The top of a lift column needs closing over a belt drive, and the same piece must hold the upper end of a bellows. Datum: the top edges of the column's two side plates, and their rear faces.
- The side plates are 8 mm thick and 300 mm apart over their outsides. Each has M4 threads in its top edge, 25 and 85 mm ahead of the rear face.
- A front cover ends 107.5 mm ahead of the rear face, its top 2 mm above the datum.
- Pulleys turn up to 33 mm below the datum.
- The bellows' end flange must hang 58 mm below the datum. It has M4 holes 23 mm behind the rear face, at the middle and 80 mm either side.
- The bellows weighs 0.3 kg and folds with every lift stroke.
- Sparks and scale fall from above.
- 60 a year.

One bent sheet can do both jobs. From 2 mm DC01 I fold a Z: a top that lies on the side plates, a back that drops behind them, and a shelf that turns outward for the bellows. Two bends, and no welded seam for scale to find its way through.

The top is 300 mm wide and ends 1 mm behind the front cover, so either can be lifted alone. It clears the pulleys by 33 mm. The back rests against the plates' rear faces, which squares the lid before its four screws go in.

Left open, the 1 mm gap at the front cover lets sparks and fine scale fall onto the belt. So a strip of 1 mm sheet, 280 x 25 mm, is spot-welded under the top's front edge between the side plates. 15 mm of it lies under the top, for the spots, and 10 mm stands out, which closes the gap from below and reaches 9 mm under the cover. The strip stops 2 mm short of each side plate, well to the side of the belt, and is 32 mm above the pulleys. The lid slides back 10 mm before it lifts.

The shelf's underside is 58 mm below the plates' top edges, where the bellows hangs. It reaches 28 mm out from the back, with the three holes 7 mm from its edge, which leaves 21 mm to the back for the screws' heads and a key. The shelf is 252 mm wide. All holes are 4.5 mm for M4.

The part in CadQuery (millimetres):

```python
"""Column lid. The upper bellows hangs under its shelf.

z = 0 is the lid's upper face, 2 mm above the side plates' top edges; y points to the rear, and y = 0 is 15 mm ahead of the plates' rear faces.
"""

import cadquery as cq

CLEAR = {3: 3.4, 4: 4.5, 5: 5.5, 6: 6.6, 8: 9, 10: 11}  # ISO 273 medium
SHEET = 2
DECK_Z = 520
SEAM = 0.5
RV_H = 50
ADAPTER_T = 15
RV_Z = DECK_Z + ADAPTER_T
TABLE_T = 20
TABLE_Z = RV_Z + RV_H
COL_W, COL_Z, COL_TOP = 300, TABLE_Z + TABLE_T, 1272
WEB_Y = -92
STEP_Y = 15
SIDE_T = 8
LID_BOLT_Y = (-70, -10)
CARRIAGE_LOW = 802
CARRIAGE_HIGH = 1015
BELLOWS_L = CARRIAGE_LOW - COL_Z
BELLOWS_BOLTS = (-80, 0, 80)
BELLOWS_BOLT_Y = 38
BELLOWS_BOLT_IN = 7
SHELF_Z, SHELF_W = CARRIAGE_HIGH + BELLOWS_L, 252  # the lid's shelf
GAP_STRIP, GAP_STRIP_OUT = (280, 25, 1), 10  # spot-welded under the front edge, it shuts the gap to the front cover
BOTH = (-1, 1)

BELLOWS_FEET = [(x, BELLOWS_BOLT_Y) for x in BELLOWS_BOLTS]

back, shelf = STEP_Y + SHEET, SHELF_Z + SHEET - COL_TOP
tip = BELLOWS_BOLT_Y + BELLOWS_BOLT_IN
front = WEB_Y + SEAM - GAP_STRIP_OUT

# The bent sheet: inner bend radius SHEET, outer 2 * SHEET
lid = (
    cq.Workplane("YZ", origin=(-COL_W / 2, 0, 0))
    .moveTo(tip, shelf)
    .lineTo(back + SHEET, shelf)
    .tangentArcPoint((-SHEET, SHEET))
    .lineTo(back, -2 * SHEET)
    .tangentArcPoint((-2 * SHEET, 2 * SHEET))
    .lineTo(WEB_Y + SEAM, 0)
    .lineTo(WEB_Y + SEAM, -SHEET)
    .lineTo(back - 2 * SHEET, -SHEET)
    .tangentArcPoint((SHEET, -SHEET))
    .lineTo(back - SHEET, shelf + SHEET)
    .tangentArcPoint((2 * SHEET, -2 * SHEET))
    .lineTo(tip, shelf - SHEET)
    .close()
    .extrude(COL_W)
)

gap_strip = cq.Workplane("XY", origin=(0, front, -SHEET - GAP_STRIP[2])).box(*GAP_STRIP, centered=(True, False, False))
lid = lid.union(gap_strip)

# The shelf is narrower than the lid
notches = (
    cq.Workplane("XY", origin=(0, STEP_Y, shelf - SHEET))
    .pushPoints([(s * (COL_W + SHELF_W) / 4, 0) for s in BOTH])
    .box((COL_W - SHELF_W) / 2, tip - STEP_Y, 2 * SHEET + SEAM, centered=(True, False, False))
)
lid = lid.cut(notches)

lid = (
    lid.copyWorkplane(cq.Workplane("XY"))
    .pushPoints([(s * (COL_W - SIDE_T) / 2, y) for s in BOTH for y in LID_BOLT_Y])
    .hole(CLEAR[4], SHEET)
    .copyWorkplane(cq.Workplane("XY", origin=(0, 0, shelf)))
    .pushPoints(BELLOWS_FEET)
    .hole(CLEAR[4], SHEET)
)

result = lid
```
